Backbone of a 115 g walking toy horse, used indoors; 30,000 a year. Datum: x forward from the crank shaft, y from the middle, z up from the head's seat (mm).
- Gearbox: ears seat at z −3; 3 mm tapping screws from below at (6.5, ±15).
- Front axle: 3 mm round, x 92, z −14.5, free outside y ±23.2. It carries up to 2.5 N and mustn't rattle.
- Head: 3.2 mm barbed pegs at x 88 and 96, catching at z −5.5.
- Tail: same pegs at x −8 and 0; seat z 4, catching at z −1.5.
- AA cell: x 27 to 77.3, axis z 7.15; leaves rearward, tilted 16°, by hand.
- Contacts: 10.6 wide at both cell ends, with a 0.5 mm dimple for the plus pole in front and a spring leaf 7.4 wide behind; tags 3 × 0.4 leave at y 2.6, z 5.
- Switch: body 14.4 × 7.4 at (71, 15); 2 mm screws 19 apart.
- Rider's feet: 2.8 mm pegs at (53, ±8.3, 1.8).
- Track guide: 3 mm screws at (100, ±15).
- Two 1.2 mm leads pass through.

Almost everything bolts or snaps to this piece, so one ABS moulding holds all the positions. A 3 mm plate, 116 mm long, is the base. The mould parts at its top face, and I shape the undercuts so that it opens without side cores.

- **Axle:** two loops under the plate are open from above. A cross wall between them ends at z −13, on top of the axle, and takes the weight; the loops take loads along x. Small ribs pinch the axle by 0.04 mm a side against rattling.
- **Cell:** walls 1.5 mm thick carry two nubs 13.7 mm apart. A 14.3 mm cell spreads them by 0.3 mm a side and snaps in. Windows under the nubs let the steel through.
- **Contacts:** grooves in the end walls guide the plates, and ledges catch their barbs.
- **Screws and pegs:** bosses 2.5 to 4 mm high lengthen the holes where the plate alone is too thin. The gearbox's screws get 2.4 mm pilots, the track guide's 3.3 mm clearance holes.
- **Rider:** arched slots 3.2 mm wide take the feet.

The part in build123d (millimetres):

```python
"""Deck."""

import math
from build123d import *

DRAFT = 1.0
LEAST_DRAFT = 0.6
SHUT_OFF = 3.5  # where steel shuts on steel
RIB_WIDE = 0.3
PINCH = 0.04  # the ribs in the front shaft's loops press so far into it, on each side
RUN = 0.2  # play of the front shaft, feet, tags and switch
END_PLAY = 0.1
PILOT_3, PILOT_2 = 2.4, 1.6  # for 3 mm and 2 mm tapping screws
CLEAR_3 = 3.3
FRONT_X = 92.0  # the front shaft, level with the crank shaft
PIVOT_D = 3.0  # front shaft
LEG_Y = 28.7  # inner face of all four legs
BOSS_D = 6.0
CASE_TOP = 11.5
EAR_X = 6.5
EAR_Y = 15.0
DECK, DECK_REAR, DECK_FRONT, DECK_HALF, DECK_WAIST = 3.0, -12.0, 104.0, 19.0, 17.0
DECK_Z = CASE_TOP + DECK
DECK_BOSS = 4.0
PEG_D, PEG_PITCH, PEG_GRIP, TAIL_X = 3.2, 8.0, 5.5, -4.0
PEG_BARB = 0.35
GUIDE_HOLE = (100.0, 15.0)
LOOP_Y, LOOP_TOP, LOOP_GAP, LOOP_R = (16.2, 24.0), 5.8, 3.4, 3.8
LEAD_HOLES = [(32.0, 11.5), (86.0, 11.3)]
LEAD_HOLE_D = 2.6
SWITCH_X = 71.0
SWITCH_Y = 15.0
SWITCH_HOLES = 19.0
SWITCH_BODY = (14.4, 7.4, 6.0)
CELL_LONG = 50.3
CRADLE_X, CRADLE_HALF, CRADLE_Y, CRADLE_WALL, CRADLE_HIGH, END_HIGH = 49.75, 29.25, 7.4, 1.5, 10.7, 14.8
END_RIB = 0.5
TAG_THICK = 0.4
CONTACT_THICK = 0.3
WING = 1.1
CONTACT_FACE = END_RIB + TAG_THICK + CONTACT_THICK
GROOVE = CONTACT_FACE + 0.15  # the cell's spring closes this play; the wings keep a reversed cell off the dimple
CONTACT_HALF = 5.3
LEAF_HALF = 3.7
BARB_Z = 1.6
TAG_PLATE = (5.2, 10.0)
TAG_Y = 2.6
TAG_WIDE = 3.0
DIMPLE = 0.5
NUB_X, NUB_Y, NUB_Z = (29.5, 32.5), 6.85, (8.6, 9.7)  # a nub in each rear wall snaps over the cell
CELL_STOP, STOP_Y = 1.7, (4.3, 5.5)  # two ribs beside the leaf stop the cell so far behind its place, before the leaf takes a set
STIRRUP_X, STIRRUP_Z, STIRRUP_D = 53.0, 1.8, 2.8
CELL_X = CRADLE_X + CRADLE_HALF - CONTACT_FACE - DIMPLE - CELL_LONG


def polar(r, degrees, about=(0, 0)):
    return (about[0] + r * math.cos(math.radians(degrees)), about[1] + r * math.sin(math.radians(degrees)))


def bearing(a, b):
    return math.degrees(math.atan2(b[1] - a[1], b[0] - a[0]))


RIGHT, LEFT = -1, 1
SIDES = (RIGHT, LEFT)


def outline(*corners):
    """A sketch through corners (x, y), or (x, y, radius) where they are rounded."""
    with BuildSketch() as sketch:
        Polygon(*[c[:2] for c in corners], align=None)
        for x, y, radius in (c for c in corners if len(c) == 3):
            fillet(sketch.vertices().sort_by_distance((x, y, 0))[0], radius)
    return sketch.sketch


def wrapped(*circles):
    """A sketch wrapped anticlockwise round circles (x, y, radius); a negative radius is a hollow, 0 a corner."""
    ways = [bearing(a, b) - 90 - math.degrees(math.asin((b[2] - a[2]) / math.dist(a[:2], b[:2]))) for a, b in zip(circles, circles[1:] + circles[:1])]
    with BuildSketch() as sketch:
        with BuildLine():
            for k, (a, b) in enumerate(zip(circles, circles[1:] + circles[:1])):
                turn = (ways[k] - ways[k - 1]) % 360 - (360 if a[2] < 0 else 0)
                if a[2]:
                    ThreePointArc(*[polar(a[2], ways[k - 1] + turn * f, a) for f in (0, 0.5, 1)])
                Line(polar(a[2], ways[k], a), polar(b[2], ways[k], b))
        make_face()
    return sketch.sketch


def oblong(x0, x1, y0, y1):
    return outline((x0, y0), (x1, y0), (x1, y1), (x0, y1))


def prism(sketch, start, end, draft=0.0, plane=Plane.XY):
    """A sketch carried from start to end along the plane's normal, narrowing by the draft."""
    with BuildPart() as part:
        with BuildSketch(plane.offset(start)):
            add(sketch)
        extrude(amount=end - start, taper=draft)
    return part.part


def stub(at, d, start, end, draft=0.0, mode=Mode.ADD, lead=0.0, plane=Plane.XY):
    """Adds a round boss, or cuts a hole: d across at start, narrowing by the draft, with a lead-in at its end."""
    long = abs(end - start)
    r = d / 2 - long * math.tan(math.radians(draft))
    tip = [(r, long - lead), (r - lead, long)] if lead else [(r, long)]
    with BuildPart() as part:
        with BuildSketch(Plane.XZ):
            Polygon((0, 0), (d / 2, 0), *tip, (0, long), align=None)
        revolve(axis=Axis.Z)
    add(Plane(plane.from_local_coords((*at, start)), z_dir=plane.z_dir * (end - start)).location * part.part, mode=mode)


def hole(at, d, start, end, draft=0.0, plane=Plane.XY):
    stub(at, d, start, end, draft, Mode.SUBTRACT, plane=plane)


def at_cradle_ends(solid):
    """A feature of the cradle's front end, drawn from the end wall's inner face, and its twin at the rear."""
    return [Pos(CRADLE_X + CRADLE_HALF, 0, 0) * solid, Pos(CRADLE_X - CRADLE_HALF, 0, 0) * solid.mirror(Plane.YZ)]


def both_sides(solid):
    return [solid, solid.mirror(Plane.XZ)]


def post(x0, x1, y0, y1, top, lean_x, lean_y):
    """A window's room from under the deck up to top, where it has these sizes."""
    dx, dy = ((top + DECK + 1) * math.tan(math.radians(lean)) for lean in (lean_x, lean_y))
    with BuildPart() as part:
        extrude(Plane.XZ * outline((x0 - dx, -DECK - 1), (x1 + dx, -DECK - 1), (x1, top), (x0, top)), 50, both=True)
        extrude(Plane.YZ * outline((y0 - dy, -DECK - 1), (y1 + dy, -DECK - 1), (y1, top), (y0, top)), 150, both=True, mode=Mode.INTERSECT)
    return part.part


def cell_nub():
    """The left nub that holds the cell down, and the window under it."""
    (x0, x1), (low, crest), wall = NUB_X, NUB_Z, CRADLE_Y + 0.15
    nub = prism(outline((wall, low), (wall, CRADLE_HIGH - 0.1), (NUB_Y, crest + 0.1), (NUB_Y, crest)), x0, x1, plane=Plane.YZ)
    with BuildPart() as window:
        extrude(Plane.YZ * outline((0, -DECK - 1), (wall + 0.15, -DECK - 1), (wall, low), (NUB_Y, crest), (0, crest)), DECK_FRONT)
        add(post(x0 - 0.1, x1 + 0.1, NUB_Y - 0.7, DECK_HALF, crest, SHUT_OFF, SHUT_OFF), mode=Mode.INTERSECT)
    return nub, window.part


def deck_windows():
    """Windows that open through the deck: arches for the jockey's feet, slots for the tags, ledges for the barbs and under the nubs."""
    r = (STIRRUP_D + 2 * RUN) / 2
    with BuildPart() as arch:
        extrude(Plane.XZ * wrapped((STIRRUP_X - r - 0.2, -DECK - 1, 0), (STIRRUP_X + r + 0.2, -DECK - 1, 0), (STIRRUP_X, STIRRUP_Z, r)), -DECK_HALF)
        add(post(0, DECK_FRONT, CRADLE_Y - 0.6, CRADLE_Y + CRADLE_WALL + 0.6, STIRRUP_Z + 2 * r, 0, SHUT_OFF), mode=Mode.INTERSECT)
    slot = post(-0.1, CRADLE_WALL + 0.2, TAG_Y - 0.55, TAG_Y + 0.55, (TAG_PLATE[1] + TAG_WIDE) / 2 + RUN, SHUT_OFF, SHUT_OFF)
    ledge = post(-GROOVE - 0.15, 0.15, CONTACT_HALF + 0.1, CRADLE_Y - 0.6, BARB_Z + END_PLAY, SHUT_OFF, SHUT_OFF)
    return [*both_sides(arch.part), *both_sides(cell_nub()[1]), *at_cradle_ends(slot), *[w for s in both_sides(ledge) for w in at_cradle_ends(s)]]


def shaft_loop(top, r, drop=0.0):
    """The left loop under the deck that carries the front shaft, or the room inside it."""
    lean = (DECK_Z + 2 * LOOP_R) * math.tan(math.radians(SHUT_OFF))
    with BuildPart() as part:
        extrude(Plane.XZ * wrapped((FRONT_X + top, 0, 0), (FRONT_X - top, 0, 0), (FRONT_X, -DECK_Z - drop, r)), -LEG_Y)
        taper = outline((LOOP_Y[0], 0), (LOOP_Y[0] + lean, -DECK_Z - 2 * LOOP_R), (LOOP_Y[1] - lean, -DECK_Z - 2 * LOOP_R), (LOOP_Y[1], 0))
        extrude(Plane.YZ * taper, DECK_FRONT, mode=Mode.INTERSECT)
    return part.part


def loop_rooms():
    """Two small ribs in each loop pinch the shaft, so that it stays while rods and legs go on."""
    r, middle = PIVOT_D / 2 - PINCH, sum(LOOP_Y) / 2
    with BuildPart() as part:
        add(shaft_loop(LOOP_GAP, (PIVOT_D + RUN) / 2, END_PLAY))
        for way in (-1, 1):
            rib = oblong(FRONT_X + way * r, FRONT_X + way * LOOP_R, -DECK_Z - PIVOT_D, 0.6 - DECK_Z)
            extrude(Plane.XZ.offset(-middle) * rib, RIB_WIDE, both=True, mode=Mode.SUBTRACT)
    return both_sides(part.part)


def cradle_end():
    """An end wall with the wings and the groove that hold a terminal."""
    outer, wing, half = CRADLE_Y + CRADLE_WALL, GROOVE + WING, CRADLE_Y - 0.8
    with BuildPart() as part:
        add(prism(oblong(0, CRADLE_WALL, -half, half), 0, END_HIGH, LEAST_DRAFT))
        gable = outline((-outer, 0), (outer, 0), (outer, 8.5), (3.7, END_HIGH, 1), (-3.7, END_HIGH, 1), (-outer, 8.5))
        extrude(Plane.YZ * gable, wing, both=True, mode=Mode.INTERSECT)
        inner, side = LEAF_HALF + RUN, CONTACT_HALF + END_PLAY
        cheek = outline((-wing, inner), (-GROOVE, inner), (-GROOVE, side), (CRADLE_WALL / 2, side), (CRADLE_WALL / 2, half), (-GROOVE, half), (-GROOVE, outer), (-wing, outer))
        add(both_sides(prism(cheek, 0, CRADLE_HIGH, LEAST_DRAFT)))
        for y in (-2.2, 0.6):
            add(prism(oblong(-END_RIB, CRADLE_WALL / 2, y - 0.6, y + 0.6), 0, TAG_PLATE[1], LEAST_DRAFT))
    return part.part


def cradle_side():
    """The left wall: a high rear piece, and a stepped front piece."""
    rear, front = (CRADLE_X + way * (CRADLE_HALF - GROOVE - WING / 2) for way in (-1, 1))
    with BuildPart() as part:
        extrude(Plane.XZ * outline((rear, 0), (38.3, 0), (33.9, CRADLE_HIGH, 1), (rear, CRADLE_HIGH)), -DECK_HALF)
        extrude(Plane.XZ * outline((48.3, 0), (front, 0), (front, CRADLE_HIGH), (60, CRADLE_HIGH, 1), (57.7, 6), (50.2, 6, 1)), -DECK_HALF)
        add(prism(oblong(0, DECK_FRONT, CRADLE_Y, CRADLE_Y + CRADLE_WALL), 0, END_HIGH, LEAST_DRAFT), mode=Mode.INTERSECT)
    return part.part


edge = [(DECK_REAR, DECK_HALF, 8), (13, DECK_HALF), (15, DECK_WAIST), (57.5, DECK_WAIST), (59.5, DECK_HALF), (DECK_FRONT, DECK_HALF, 4.5)]
with BuildPart() as part:
    extrude(outline(*[(x, -y, *r) for x, y, *r in edge], *edge[::-1]), -DECK)
    fillet(part.faces().sort_by(Axis.Z)[0].edges(), 0.5)
    # The front shaft lies in two loops, under a cross wall that takes the horse's weight
    add(both_sides(shaft_loop(LOOP_TOP, LOOP_R)))
    add(loop_rooms(), mode=Mode.SUBTRACT)
    add(prism(oblong(FRONT_X - 1.3, FRONT_X + 1.3, -15, 15), -DECK, -DECK_Z + PIVOT_D / 2, DRAFT))
    add(prism(oblong(FRONT_X - 1.1, FRONT_X + 1.1, -13, 13), 0, -1.5, 10), mode=Mode.SUBTRACT)
    # Cradle
    add(at_cradle_ends(cradle_end()))
    add(both_sides(cradle_side()))
    add(both_sides(cell_nub()[0]))
    add(both_sides(prism(oblong(CRADLE_X - CRADLE_HALF + GROOVE + WING / 2, CELL_X - CELL_STOP, *STOP_Y), 0, CRADLE_HIGH, LEAST_DRAFT)))
    add(prism(oblong(32, 67, -3.2, 3.2), 0, -0.8), mode=Mode.SUBTRACT)
    add(deck_windows(), mode=Mode.SUBTRACT)
    # Gearbox bosses, and ribs that locate its ears
    for s in SIDES:
        stub((EAR_X, s * EAR_Y), BOSS_D, 0, DECK_BOSS, DRAFT)
        for end in (-DECK, DECK_BOSS):
            hole((EAR_X, s * EAR_Y), PILOT_3, 0, end, -LEAST_DRAFT)
        with BuildSketch(Plane.XY.offset(-DECK)):
            for way in (-1, 1):
                with Locations((EAR_X + way * 5.5, s * (EAR_Y + 0.4))):
                    SlotOverall(5, 1.2, rotation=-way * s * 55)
        extrude(amount=-1)
    # Sockets of tail and head
    for way in (-1, 1):
        tail, head = (TAIL_X + way * PEG_PITCH / 2, 0), (FRONT_X + way * PEG_PITCH / 2, 0)
        stub(tail, BOSS_D, 0, DECK_BOSS, DRAFT)
        for end in (DECK_BOSS, -DECK):
            hole(tail, PEG_D, 0, end, -LEAST_DRAFT)
        hole(tail, PEG_D + 2 * PEG_BARB + RUN, DECK_BOSS - PEG_GRIP, -DECK)
        stub(head, BOSS_D + 0.4, -DECK, -PEG_GRIP, DRAFT)
        hole(head, PEG_D, -PEG_GRIP, 0, -LEAST_DRAFT)
        hole((GUIDE_HOLE[0], way * GUIDE_HOLE[1]), CLEAR_3, 0, -DECK)
    # Seat of the switch, and the leads' holes
    for way in (-1, 1):
        at = (SWITCH_X + way * SWITCH_HOLES / 2, SWITCH_Y)
        stub(at, 4, -DECK, -DECK - 3.5, DRAFT)
        hole(at, PILOT_2, 0, -DECK - 3.5, -LEAST_DRAFT)
    notch = SWITCH_BODY[0] / 2 + RUN
    add(prism(oblong(SWITCH_X - notch, SWITCH_X + notch, SWITCH_Y - SWITCH_BODY[1] / 2 - RUN, LOOP_Y[1]), 0, -DECK), mode=Mode.SUBTRACT)
    for at in LEAD_HOLES:
        hole(at, LEAD_HOLE_D, 0, -DECK)

result = part.part
```
